A stair chair's battery pack, 148 mm long, 132 mm high, 44 mm thick and 1.35 kg, stands with one broad face against the inner face of a side plate and has to be swapped by hire crews without tools. Hold it there through jolts of 5 g. Measured from the pack's bottom and the plate, one end of the pack has a plug socket between 89 and 117 mm up that must stay free, and the other a 5 mm latch pocket, 38 mm up and 22 mm out; the pack leaves upward, and 200 chairs are built a year.

A strap of sheet round three sides is enough, since the plate is the fourth. It is 2 mm 5052, laser cut and folded to a hat 149 mm wide and 44.5 mm deep inside, which gives the pack 1 mm of play along its length. 5052 takes the 2 mm inside bends without cracking.

The hat covers the pack from 8 to 74 mm up, so the socket above stays open and a hand can grasp the pack's upper half. A 100 mm wide tab folds under the pack and carries it. At 5 g that is 66 N at 22 mm from the fold, or 22 MPa.

Two 26 mm flanges lie on the plate, each with two holes for M5 screws. In one end wall a 7.1 mm hole takes a self-clinching M4 standoff, 6 mm long, opposite the latch pocket; it is pressed in from inside, so that its head lies flush. A thumb screw there locks the pack and comes out by hand.

CAD program (CadQuery, mm):

```python
"""Battery tray. A hat section with a tab under the pack; x along the pack from the tray's middle toward the latch pocket's end, y up with the pack's bottom at y = 6, z inward from the side plate."""

import cadquery as cq

TRAY_STANDOFF = (4, 7.1, 6)
BATTERY_U, BATTERY_V, BATTERY_T = (-268, -120), (6, 138), 44
TRAY_T, TRAY_H, TRAY_FLANGE, TRAY_PLAY = 2, 66, 26, 0.5
TRAY_SCREWS = [(u - TRAY_PLAY, v) for u in (BATTERY_U[0] - 20, BATTERY_U[1] + 20) for v in (26, 62)]
CLEAR = {3: 3.4, 4: 4.5, 5: 5.5, 6: 6.6, 8: 9, 10: 11, 12: 12.5}

TRAY_INNER = (BATTERY_U[1] - BATTERY_U[0] + 2 * TRAY_PLAY, BATTERY_T + TRAY_PLAY)
TRAY_MID = sum(BATTERY_U) / 2
TRAY_CENTRE = TRAY_MID - TRAY_PLAY
TRAY_BOTTOM, TRAY_TAB, TRAY_TAB_GAP, TRAY_LOW, TRAY_CLAMP = BATTERY_V[0], 100, 6, BATTERY_V[0] + 8, (44, 22)

half, deep, t = TRAY_INNER[0] / 2, TRAY_INNER[1], TRAY_T

# Half of the hat section, bends of radius t inside and 2 * t outside
hat = (
    cq.Workplane("XZ", origin=(0, TRAY_LOW, 0))
    .moveTo(0, deep + t)
    .lineTo(half - t, deep + t)
    .tangentArcPoint((half + t, deep - t), relative=False)
    .lineTo(half + t, 2 * t)
    .tangentArcPoint((half + 2 * t, t), relative=False)
    .lineTo(half + TRAY_FLANGE + t, t)
    .lineTo(half + TRAY_FLANGE + t, 0)
    .lineTo(half + 2 * t, 0)
    .tangentArcPoint((half, 2 * t), relative=False)
    .lineTo(half, deep - t)
    .tangentArcPoint((half - t, deep), relative=False)
    .lineTo(0, deep)
    .close()
    .extrude(-TRAY_H)
    .mirror("YZ", union=True)
)

# Tab under the pack
tab = (
    cq.Workplane("YZ")
    .moveTo(TRAY_LOW, deep)
    .lineTo(TRAY_LOW, deep + t)
    .lineTo(TRAY_BOTTOM + t, deep + t)
    .tangentArcPoint((TRAY_BOTTOM - t, deep - t), relative=False)
    .lineTo(TRAY_BOTTOM - t, TRAY_TAB_GAP)
    .lineTo(TRAY_BOTTOM, TRAY_TAB_GAP)
    .lineTo(TRAY_BOTTOM, deep - t)
    .tangentArcPoint((TRAY_BOTTOM + t, deep), relative=False)
    .close()
    .extrude(TRAY_TAB / 2, both=True)
)

# Screw holes in the flanges, and the clamp's hole in the wall at +x
screws = (
    cq.Workplane("XY")
    .pushPoints([(TRAY_CENTRE - u, v) for u, v in TRAY_SCREWS])
    .circle(CLEAR[5] / 2)
    .extrude(2 * t, both=True)
)
clamp = (
    cq.Workplane("YZ", origin=(half, 0, 0))
    .center(*TRAY_CLAMP)
    .circle(TRAY_STANDOFF[1] / 2)
    .extrude(2 * t, both=True)
)

result = hat.union(tab).cut(screws).cut(clamp)
```
